This housing carries the turning joint that sets a cymbal's angle, at the end of a boom. From the joint's axis: a rotor's axle, 15.94 mm across, passes through, with a groove 6.6 mm wide and 13 mm across at mid-length. The rotor's friction face, 31.5 mm across, and a 34 mm washer, which a square on the axle's end turns with it, press on the housing from both sides, 19 mm apart, with 1.8 kN. The joint must hold 5 N m by friction of 0.15. An M6 screw enters the groove at right angles to boom and axle. The boom's neck, 13.46 mm across, ends 20.5 mm from the axis and is 18.5 mm long; a 3 mm pin crosses it at 31.5 mm, parallel to the axle, and an M3 set screw bears on it at 26.5 mm. Yearly need: 6,000, bright like the chromed parts round it.

Friction torque grows with radius, so only the rim should rub. Each face is sunk 0.4 mm inside a 25 mm circle, which leaves a ring with a mean radius of 14.2 mm. It holds 2 x 0.15 x 1.8 kN x 14.2 mm = 7.7 N m. Rubbing over the full face would bring the mean radius down to about 12.3 mm and the torque to 6.6 N m.

The body is a ring 33 mm across that blends into a socket about 19 mm across, with walls of 2.6 mm. Pockets 8 mm deep from both faces keep the zinc even in thickness. Solid ribs 10 mm wide remain where the M6 thread and the socket need metal; the thread is 8.5 mm long.

It is die cast with one slide for the socket and another for the M6 thread's pilot hole. Both bores are reamed, and the socket has a 0.4 mm lead-in for the tube. Polish and chrome follow, with the fits masked.

The model, in FreeCAD:

```python
"""Tilter housing."""

import FreeCAD as App
import Part
from FreeCAD import Vector
from math import cos, radians, sin, sqrt, tan

DRAFT, CORE_DRAFT, EDGE, REAM, LEAD_IN = 1, 2, 0.8, 0.2, 0.4
NECK_L = 18.5
NECK_BORE = 13.5
RING_D = 33
RING_T = 19
NECK_SOCKET_D = 19
NECK_SOCKET_L = 39
NECK_SCREW_X = -26.5
NECK_PIN_X = -31.5
NECK_PIN_D = 3
LAND_BORE, LAND_H = 25, 0.4  # only the housing's outer rings rub
AXLE_BORE = 16

ORIGIN, X, Y = Vector(0, 0, 0), Vector(1, 0, 0), Vector(0, 1, 0)


def turned(points):
    outline = [Vector(x, 0, z) for x, z in points]
    return Part.Face(Part.makePolygon(outline + outline[:1])).revolve(ORIGIN, Vector(0, 0, 1), 360)


def drilled(d, depth, tap, tap_depth):
    """A blind hole along -z with its drill point; tap and tap_depth are the width and depth of its reamed part."""
    mouth = [(tap / 2, 0), (tap / 2, -tap_depth), (d / 2, -tap_depth)]
    return turned([(0, 0), *mouth, (d / 2, -depth), (0, -depth - d / 2 / tan(radians(59)))])


def core_pin(d, length, draft=DRAFT):
    """A tapered core along -z, d across at its tip."""
    return Part.makeCone(d / 2, d / 2 + length * tan(radians(draft)), length, Vector(0, 0, -length))


def in_neck(tool):
    """Turn a tool from -z to +x and set it at the neck's mouth."""
    return tool.rotated(ORIGIN, Y, -90).translated(Vector(-NECK_SOCKET_L, 0, 0))


def pocket_outline(y, inner, outer, first, last, shrink):
    """The rounded outline between two ribs, drawn in by shrink."""

    def corner(rib, side, r, centre):
        """The corner's arc from the rib to the ring: its start, middle and end."""
        angle, width = rib
        across = width / 2 + 1
        along = sqrt(centre**2 - across**2)
        pivot = Vector(along, 0, side * across)
        on_rib = Vector(along, 0, side * (width / 2 + shrink))
        on_ring = pivot * (r / centre)
        outward = ((on_rib + on_ring) * 0.5 - pivot).normalize()
        place = App.Placement(Vector(0, y, 0), App.Rotation(Vector(0, -1, 0), angle))
        return [place.multVec(p) for p in (on_rib, pivot + outward * (1 - shrink), on_ring)]

    def halfway(r):
        """The point on the ring midway between the ribs."""
        angle = radians(first[0] + (last[0] - first[0]) % 360 / 2)
        return Vector(r * cos(angle), y, r * sin(angle))

    first_in = corner(first, 1, inner + shrink, inner + 1)
    first_out = corner(first, 1, outer - shrink, outer - 1)
    last_in = corner(last, -1, inner + shrink, inner + 1)
    last_out = corner(last, -1, outer - shrink, outer - 1)
    curves = [
        Part.LineSegment(first_in[0], first_out[0]),
        Part.Arc(*first_out),
        Part.Arc(first_out[2], halfway(outer - shrink), last_out[2]),
        Part.Arc(*reversed(last_out)),
        Part.LineSegment(last_out[0], last_in[0]),
        Part.Arc(*last_in),
        Part.Arc(last_in[2], halfway(inner + shrink), first_in[2]),
        Part.Arc(*reversed(first_in)),
    ]
    return Part.Wire([curve.toShape() for curve in curves])


def cored_ring(y, depth, inner, outer, ribs):
    """A ring of pockets sunk along -y, parted by ribs (angle, width)."""
    shrink = depth * tan(radians(CORE_DRAFT))
    pockets = []
    for first, last in zip(ribs, ribs[1:] + ribs[:1]):
        mouth = pocket_outline(y, inner, outer, first, last, 0)
        floor = pocket_outline(y - depth, inner, outer, first, last, shrink)
        pockets.append(Part.makeLoft([mouth, floor], True, True))
    return pockets


def cast_housing():
    r, half, socket = RING_D / 2, RING_T / 2, NECK_SOCKET_D / 2
    face = r - half * tan(radians(DRAFT))
    # drawn on the neck's side, so that the neck covers the seam
    ring = turned(
        [(0, -half), (0.5 - face, -half), (-face, 0.5 - half), (-r, 0), (-face, half - 0.5), (0.5 - face, half), (0, half)]
    ).rotated(ORIGIN, X, -90)
    sections = [
        Part.Wire(Part.Ellipse(Vector(x, 0, high), Vector(x, 0.15 - socket, 0), Vector(x, 0, 0)).toShape())
        for x, high in ((-NECK_SOCKET_L, socket), (-30, socket), (-22, socket + 0.2), (-15, socket + 1.6), (-8, socket + 4.3))
    ]
    neck = Part.makeLoft(sections, True, False, False, 8)
    housing = ring.fuse(neck)
    housing = housing.makeFillet(EDGE, [min(housing.Edges, key=lambda edge: edge.CenterOfMass.x)])
    housing = housing.cut(in_neck(core_pin(NECK_BORE - 1.3, NECK_L)))
    housing = housing.cut(in_neck(core_pin(7, NECK_SOCKET_L - AXLE_BORE / 2 - 2.5)))
    housing = housing.cut(core_pin(4, r - AXLE_BORE / 2 - 0.5).translated(Vector(0, 0, r)))

    land_r = LAND_BORE / 2
    recess = Part.makeCone(land_r, land_r + LAND_H * tan(radians(30)), LAND_H, Vector(0, half - LAND_H, 0), Y)
    pockets = cored_ring(half, 8, 9.9, LAND_BORE / 2 - 0.1, [(90, 10), (180, 10)])
    for tool in [recess, *pockets]:
        housing = housing.cut(tool)
        housing = housing.cut(tool.mirror(ORIGIN, Y))

    axle_core = core_pin(AXLE_BORE - 1.2, RING_T).rotated(ORIGIN, X, 90).translated(Vector(0, -half, 0))
    return housing.cut(axle_core)


axle_hole = Part.makeCylinder(AXLE_BORE / 2, 2 * RING_T, Vector(0, -RING_T, 0), Y)
pin_hole = Part.makeCylinder(NECK_PIN_D / 2, 2 * RING_T, Vector(NECK_PIN_X, -RING_T, 0), Y)
top_hole = Part.makeCylinder(6 / 2, RING_D)
screw_hole = Part.makeCylinder(3 / 2, RING_D, Vector(NECK_SCREW_X, 0, 0))

result = cast_housing()
for tool in (
    in_neck(drilled(NECK_BORE - REAM, NECK_L + 0.5, NECK_BORE, NECK_L)),
    in_neck(core_pin(NECK_BORE, LEAD_IN, 45)),
    top_hole,
    screw_hole,
    axle_hole,
    pin_hole,
):
    result = result.cut(tool)

Part.show(result)
```
